- Armrest frame beside a tricycle passenger; it also braces the backrest.
- Datum: x forward from the rear axle, z up from the ground.
- Below: the body's top edge, 20 mm square tube, its top at z = 586, straight from x = −150 to 292. M6 bolts go down through it at x = −63 and 40, in 10 mm sleeves.
- Behind: the backrest's upright, 20 mm square. Its front face passes x = −150 at z = 588 and leans back 8°.
- The cushion's top is at z = 613. The arm should be 150 to 230 mm above it.
- A moulded pad, made for a 20 mm wide rail, sits on top. Two screws 75 mm apart come from below, in 8 mm sleeves.
- Load: a rising passenger puts 400 N on it.
- Outdoors. 20,000 a year.

A single arm sticking out of the backrest would load its root hard. I bend one length of 20 mm square tube into a sideways U instead: along the top, down the front at x = 170, and back along the body's edge. Both ends are welded to the upright, which closes the frame.

The top slopes down 6.5° toward the front, from about 200 to 160 mm above the cushion at the tube. With 400 N in the middle of its 350 mm, taken as simply supported, it sees 35 N·m. A 1.2 mm wall keeps about 336 mm³ through a pad-screw hole: 104 MPa, well inside S235.

Both bends have a 65 mm radius, a little over three times the depth, so the square section doesn't collapse. The holes stay on the straights and fit the sleeves, which stop the bolts from crushing the tube. The ends are ground to the upright's lean. Powder coat finishes it.

CAD program (CadQuery, mm):

```python
"""Arm loop."""

from math import cos, radians, sin, tan
import cadquery as cq

EDGE_Z = 586
EDGE = 20
ARM_BOLTS = (-63, 40)
ARM_SLEEVE_D = 10
SCREW_SLEEVE_D = 8
BACK_X = -160
BACK_TILT = 8
ARM_HEIGHT, ARM_SLOPE, ARM_FRONT, ARM_R = 218, 6.5, 170, 65
PAD_SCREWS = (-165, -90)

BACK = cq.Plane(cq.Location((BACK_X, 0, EDGE_Z + 1), (0, -BACK_TILT, 0)))
EDGE_SECTION = (EDGE, EDGE, 2)
WALL = 1.2
ARM_Z = EDGE_Z + EDGE / 2
ARM_ROOT = BACK.toWorldCoords((0, 0, ARM_HEIGHT))
ARM_WAY = cq.Vector(cos(radians(ARM_SLOPE)), 0, -sin(radians(ARM_SLOPE)))
ARM_DOWN = cq.Vector(0, 1, 0).cross(ARM_WAY)
ARM_CORNER = ARM_ROOT + ARM_WAY * ((ARM_FRONT - ARM_ROOT.x) / ARM_WAY.x)
ARM_START = ARM_ROOT + ARM_WAY * 7

# The piece starts at its own origin along z
ARM_PLACE = cq.Plane(origin=ARM_START, xDir=ARM_DOWN, normal=ARM_WAY)
PAD_PLACE = cq.Plane(origin=ARM_CORNER, xDir=ARM_WAY, normal=ARM_DOWN)

# Straights and arcs through the corners
lead = ARM_R * tan(radians(90 - ARM_SLOPE) / 2)
bend = ARM_CORNER - ARM_WAY * lead
route = (
    cq.Workplane("XZ")
    .moveTo(ARM_START.x, ARM_START.z)
    .lineTo(bend.x, bend.z)
    .tangentArcPoint((ARM_FRONT, ARM_CORNER.z - lead), relative=False)
    .lineTo(ARM_FRONT, ARM_Z + ARM_R)
    .tangentArcPoint((ARM_FRONT - ARM_R, ARM_Z), relative=False)
    .lineTo(BACK_X + 7, ARM_Z)
    .wire()
)


def bar(inset):
    """Solid bar along the route, with its section drawn in by inset."""
    depth, width, corner = EDGE_SECTION
    section = (
        cq.Sketch()
        .rect(depth - 2 * inset, width - 2 * inset)
        .vertices()
        .fillet(corner - inset)
        .reset()
    )
    return cq.Workplane(ARM_PLACE).placeSketch(section).sweep(route)


bolt_holes = (
    cq.Workplane("XY", origin=(0, 0, ARM_Z))
    .pushPoints([(x, 0) for x in ARM_BOLTS])
    .circle((ARM_SLEEVE_D + 0.1) / 2)
    .extrude(EDGE, both=True)
)
screw_holes = (
    cq.Workplane(PAD_PLACE)
    .pushPoints([(x, 0) for x in PAD_SCREWS])
    .circle((SCREW_SLEEVE_D + 0.1) / 2)
    .extrude(EDGE, both=True)
)
hoop = cq.Workplane(BACK).box(EDGE, 2 * EDGE, 3 * ARM_HEIGHT)  # the backrest's upright, which both ends meet

loop = bar(0).cut(bar(WALL)).cut(bolt_holes).cut(screw_holes).cut(hoop)

result = cq.Workplane(obj=ARM_PLACE.toLocalCoords(loop.val()))
```
